Upper half of a toy quadcopter's folding rear arm. Millimetres: fold axis x = 0, rotor axis x 70.5, motor axis z = 0.

- Turn 127° on a 5.6 post between z -0.8 and 6.2, over a rubber ring 8.5 across.
- Stop open on a rib above z 6.4, 35° off the arm's line. Pass hold-down ribs of radius 3.7. Click behind a leaf at radius 7.15, z 1.4 up, opposite the rotor.
- Lead two 0.8 wires out at the fold in every position.
- Hold an 8 mm motor, x 41.1 to 61.1, and cool it.
- Grip a knurled 3.55 bush by a press fit, flange face z 4.7; clear a gear of radius 7.6 below z 3.5 and a 4.2 hub stem above z 8.4.
- Take a cover below, 1.4 screws at x 35 and (61.5, ±6.1).
- Offer the guard an edge of radius 9.4 at x 72.8, notch 4.6 wide.
- Thrust 0.52 N, torque 5.5 mN·m.
- 200,000 a year, both sides alike.

Everything hangs on the fold, so I begin there. The thrust gives 0.52 x 70.5 = 37 N·mm, and an eye 13.6 mm across and 6.8 mm high carries that on the post easily. Inside, a hub turns on the post with 0.15 mm of play, and a ring-shaped way 4.4 mm high runs round it for the wires. They leave through a window 2 mm high in the whole back half of the eye, so no edge shears them as the arm turns.

Above the window stands the tooth for the leaf. On top, a sector of ±35° meets the stop. Both are symmetrical about the arm, so one moulding serves left and right.

The arm is ABS, moulded as an open trough with a wall of about 0.95 mm; the neck's walls are thicker toward the eye. Left solid, the guard's crescent would be up to 3.1 mm thick with the pod's wall, and would sink and hold up the cycle. So it is cored from below, up to 1.2 mm wide, leaving about 0.95 mm on every side and round the notch, and 1.65 mm at the notch's lip. At both ends the core opens into the pod, so that its steel doesn't thin to a point; between them the pod's wall stands, to centre the cover. Cradles and two stops locate the motor, under three slots for air. In the pod, a boss holds the bush, and a recess lets the hub's stem sink in, which keeps the rotor low.

The part in CadQuery (millimetres):

```python
"""Rear arm."""

import math
import cadquery as cq

WALL = 0.95
DRAFT = 1.0
SMALL_PILOT = 1.1
SMALL_BOSS = 3.2
REAR = dict(length=70.5, neck=-0.6, ramp=(19, 26), step=(26, 31), belly=-3.7, screw=35)
ARM_HALF, NECK_HALF, ARM_TOP, ARM_RIM, ARM_ROUND = 5.3, 4.4, 6.5, -5.0, 2.2
EYE_R = 6.8
EYE_H = 6.8
POD_R, POD_TOP, POD_ROUND = 9.5, 9.6, 3.0
LUG_SHIFT, LUG_TOP, LUG_NOTCH, LUG_LIP = 2.3, 1.6, (4.6, 3.8), 0.7  # the crescent that a rotor guard clips on
VENT, VENT_PITCH, VENT_FIRST = (4.2, 1.8), 6.2, 13.5
EAR_AT, EAR_TOP = (9, 6.1), 0.8  # screw ears, from the rotor's axis
ROOT_GAIN = (1.3, 0.4)  # the neck's walls are so much thicker at the eye and at the ramp
WAY_H, WINDOW_H = 4.4, 2  # the leads' way round the eye's hub, and their window in the whole back half of its wall
RING_BORE = 5.5
RING_CORD = 1.5
POST_D = 5.6
POST_PLAY = 0.15
KEEPER_R = 3.7
STOP_R, STOP_H, STOP_HALF = 6.1, 2.4, 35  # sector on the eye that meets a rib in the shoulder when the arm is open
TOOTH_R, TOOTH_LAND, TOOTH_H, TOOTH_FLANK = 7.65, 0.5, 1.5, 60
MOTOR_D = 8
MOTOR_L = 20
MOTOR_FACE = 9.4
CRADLES = [(9.4, 11), (22.3, 23.4)]  # from the rotor's axis
CROWN_HUB = (-2.0, 4.0)
BUSH_BORE = 2.0
BUSH_SEAT = 3.5
BUSH_L = 2.3
BUSH_FLANGE = (4.4, 0.5)
END_PLAY = 0.2  # the wheel rests on the lower bush with its teeth clear of the pinion; thrust lifts it to the upper one, where it runs
BUSH_Z = (CROWN_HUB[1] + END_PLAY + BUSH_FLANGE[1], CROWN_HUB[0] - BUSH_FLANGE[1])
HUB_STEM = (4.2, 4.9)
HUB_SINK = 8  # floor of the pod's recess round the stem


def lean(height, angle=DRAFT):
    return abs(height) * math.tan(math.radians(angle))


def both(half):
    """An outline from its half at +x."""
    return [*half, *[(-p[0], *p[1:]) for p in reversed(half)]]


def rect(x0, x1, y0, y1, r=0):
    return [(x0, y0, r), (x1, y0, r), (x1, y1, r), (x0, y1, r)]


def outline(points, inset=0.0):
    """The wire through corners (x, y) or (x, y, radius), drawn in by inset."""
    at = [cq.Vector(p[0], p[1], 0) for p in points]
    turn = math.copysign(1, sum(a.cross(b).z for a, b in zip(at, at[1:] + at[:1])))
    corners = []
    for k, point in enumerate(points):
        u, v = (at[k] - at[k - 1]).normalized(), (at[(k + 1) % len(at)] - at[k]).normalized()
        corner = at[k] + cq.Vector(-u.y - v.y, u.x + v.x, 0) * (turn * inset / (1 + u.dot(v)))
        if len(point) > 2 and point[2]:
            r, half = max(point[2] - math.copysign(1, u.cross(v).z * turn) * inset, 0.2), math.acos(u.dot(v)) / 2
            corners.append((
                corner - u * (r * math.tan(half)),
                corner + (v - u).normalized() * (r / math.cos(half) - r),
                corner + v * (r * math.tan(half)),
            ))
        else:
            corners.append((corner,))
    edges = []
    for this, following in zip(corners, corners[1:] + corners[:1]):
        if len(this) == 3:
            edges.append(cq.Edge.makeThreePointArc(*this))
        if (this[-1] - following[0]).Length > 1e-5:
            edges.append(cq.Edge.makeLine(this[-1], following[0]))
    return cq.Wire.assembleEdges(edges)


def height(line, x):
    (x0, z0), (x1, z1) = next((a, b) for a, b in zip(line, line[1:]) if min(a[0], b[0]) <= x <= max(a[0], b[0]))
    return z0 + (z1 - z0) * (x - x0) / (x1 - x0)


def polar(centre, r, angle):
    return centre[0] + r * math.cos(math.radians(angle)), centre[1] + r * math.sin(math.radians(angle))


def pad(points, z0, z1, draft=DRAFT):
    """A drafted pad, rib or pocket: its outline at z0, narrower at z1."""
    wires = [outline(points, lean(z - z0, draft)).moved(cq.Location((0, 0, z))) for z in (z0, z1)]
    return cq.Workplane(obj=cq.Solid.makeLoft(wires, True))


def boss(places, d, z0, z1, draft=0.6, tip=None):
    """Round bosses or holes: diameter d at z0, narrower at z1."""
    r0, r1 = d / 2, tip / 2 if tip else d / 2 - lean(z1 - z0, draft)
    base, way = cq.Vector(0, 0, z0), cq.Vector(0, 0, math.copysign(1, z1 - z0))
    if r0 != r1:
        solid = cq.Solid.makeCone(r0, r1, abs(z1 - z0), base, way)
    else:
        solid = cq.Solid.makeCylinder(r0, abs(z1 - z0), base, way)
    return cq.Workplane("XY").pushPoints(places).eachpoint(lambda loc: solid.moved(loc))


ORIGIN = [(0, 0)]

length, low = REAR["length"], REAR["neck"]
top, pod, roof = low + EYE_H, [(length, 0)], ARM_TOP - WALL + 0.1
lug = [(length + LUG_SHIFT, 0)]
ears = [(length - EAR_AT[0], s * EAR_AT[1]) for s in (1, -1)]

# x, z of the joint between an arm and its cover
arm_line = [
    (-10, low + WALL),
    (REAR["step"][0], low + WALL),
    (REAR["step"][1], REAR["belly"]),
    (length - 18, ARM_RIM),
    (length + 15, ARM_RIM),
]
screw, screw_seat = [(REAR["screw"], 0)], height(arm_line, REAR["screw"]) + 0.2


def arm_skin(inset=0.0, gain=(0, 0)):
    rows = [
        (3, NECK_HALF, top),
        (REAR["ramp"][0], NECK_HALF, top),
        (REAR["ramp"][1], ARM_HALF, ARM_TOP),
        (length - 4, ARM_HALF, ARM_TOP),
    ]
    sections = []
    for (x, half, crest), more in zip(rows, (*gain, 0, 0)):
        half, crest = half - more, crest - more
        section = both([(half + lean(4), ARM_RIM - 4), (half - lean(crest - ARM_RIM), crest, ARM_ROUND)])
        sections.append(outline(section, inset).moved(cq.Plane.named("YZ", (x, 0, 0)).location))
    r = POD_R - inset
    profile = outline([
        (0, ARM_RIM - 2),
        (r + lean(2), ARM_RIM - 2),
        (r - lean(POD_TOP - inset - ARM_RIM), POD_TOP - inset, POD_ROUND - inset),
        (0, POD_TOP - inset),
    ]).moved(cq.Plane.named("XZ", (length, 0, 0)).location)
    head = cq.Solid.revolve(profile, [], 360, cq.Vector(length, 0, 0), cq.Vector(length, 0, 1))
    return cq.Workplane(obj=cq.Solid.makeLoft(sections, True)).union(cq.Workplane(obj=head))


shell = arm_skin().union(boss(lug, 2 * POD_R - 0.2, ARM_RIM - 1, LUG_TOP, draft=DRAFT))
for x, deep in ((POD_R + 0.1, LUG_NOTCH[1] - LUG_LIP), (POD_R + 1.2, LUG_NOTCH[1])):
    notch = rect(length + x, length + POD_R + 4, -LUG_NOTCH[0] / 2, LUG_NOTCH[0] / 2)
    shell = shell.cut(pad(notch, LUG_TOP + 1, LUG_TOP - deep))

below = (
    cq.Workplane("XZ")
    .polyline([*arm_line, (arm_line[-1][0], -20), (arm_line[0][0], -20)])
    .close()
    .extrude(60, both=True)
)
shell = (
    shell
    .union(boss(ears, 4.2, ARM_RIM - 1, ARM_RIM + 2, draft=DRAFT))
    .union(boss(ears, SMALL_BOSS, ARM_RIM, EAR_TOP, draft=DRAFT))
    .cut(below)
    .union(boss(ORIGIN, 2 * EYE_R, low, top, draft=DRAFT))
    .cut(arm_skin(WALL, ROOT_GAIN))
)

# the eye: a hub on the post, a way round it for the leads, their window, the detent's tooth and the stop sector
foot = EYE_R - 0.5
half = TOOTH_LAND / 2 + (TOOTH_R - foot) / math.tan(math.radians(TOOTH_FLANK))
tooth = [(-foot, half), (-TOOTH_R, TOOTH_LAND / 2, 0.2), (-TOOTH_R, -TOOTH_LAND / 2, 0.2), (-foot, -half)]
stop = (
    pad([(0, 0), *[polar((0, 0), 2 * STOP_R, s * STOP_HALF) for s in (-1, 1)]], top, top + STOP_H, draft=0.6)
    .intersect(boss(ORIGIN, 2 * STOP_R, top, top + STOP_H))
    .cut(boss(ORIGIN, 2 * KEEPER_R + 0.5, top + STOP_H, top))
)
shell = (
    shell
    .cut(boss(ORIGIN, 2 * (EYE_R - WALL), low, low + WAY_H, draft=DRAFT))
    .cut(pad(rect(-EYE_R - 1, 0, -EYE_R - 1, EYE_R + 1), low - 1, low + WINDOW_H))
    .union(boss(ORIGIN, RING_BORE + 2 * RING_CORD - 0.3, top - 0.5, low))
    .cut(boss(ORIGIN, POST_D + POST_PLAY, low, top))
    .cut(boss(ORIGIN, POST_D + POST_PLAY + 0.6, low, low + 0.3, tip=POST_D))
    .union(pad(tooth, low + WINDOW_H, low + WINDOW_H + TOOTH_H))
    .union(stop)
)

# motor stops and cradles
for x in (length - MOTOR_FACE + 0.02, length - MOTOR_FACE - MOTOR_L - WALL - 0.3):
    shell = shell.union(pad(rect(x, x + WALL, -4.5, 4.5), roof, 2.4))
for near, far in CRADLES:
    shell = shell.union(pad(rect(length - far, length - near, -4.5, 4.5), roof, 2.2))
motor = (
    cq.Workplane("YZ", origin=(length - MOTOR_FACE - MOTOR_L, 0, 0))
    .circle((MOTOR_D - 0.06) / 2)
    .extrude(MOTOR_L)
)
shell = shell.cut(motor)

# upper bearing seat
flange = BUSH_Z[0]
shell = (
    shell
    .union(boss(pod, 7.2, POD_TOP - 0.5, flange))
    .cut(boss(pod, HUB_STEM[0] + 1, POD_TOP, HUB_SINK, draft=0))
    .cut(boss(pod, BUSH_SEAT, flange, flange + BUSH_L + 0.2, draft=0))
    .cut(boss(pod, BUSH_SEAT + 0.3, flange, flange + 0.3, tip=BUSH_SEAT))
    .cut(boss(pod, BUSH_BORE + 0.5, flange, POD_TOP, draft=0))
)

for k in range(3):
    x = length - VENT_FIRST - k * VENT_PITCH
    vent = rect(x - VENT[0] / 2, x + VENT[0] / 2, -VENT[1] / 2, VENT[1] / 2, 0.5)
    shell = shell.cut(pad(vent, ARM_TOP + 0.5, ARM_TOP - WALL - 0.2))

shell = (
    shell
    .union(boss(screw, SMALL_BOSS, roof, screw_seat + WALL))
    .cut(boss(screw, SMALL_PILOT, screw_seat, screw_seat + 6, draft=0))
)

# the guard's crescent is cored from below, less deep under its notch; 10 mm of the pod's wall stays there to centre the cover
pod_wall = (
    boss(pod, 2 * POD_R, ARM_RIM - 2, LUG_TOP, draft=-0.6)
    .intersect(pad(rect(length, length + POD_R + 4, -5, 5), LUG_TOP + 1, ARM_RIM - 3))
)
under_notch = pad(
    rect(length + POD_R - 1, length + POD_R + 4, -LUG_NOTCH[0] / 2 - WALL, LUG_NOTCH[0] / 2 + WALL),
    LUG_TOP + 1,
    LUG_TOP - LUG_NOTCH[1] - WALL,
)
core = (
    boss(lug, 2 * (POD_R - WALL) - 0.2, ARM_RIM - 1, LUG_TOP - WALL, draft=DRAFT)
    .cut(pod_wall)
    .cut(under_notch)
)
shell = shell.cut(core).cut(boss(ears, SMALL_PILOT, ARM_RIM, ARM_RIM + 4.7, draft=0))

result = shell
```
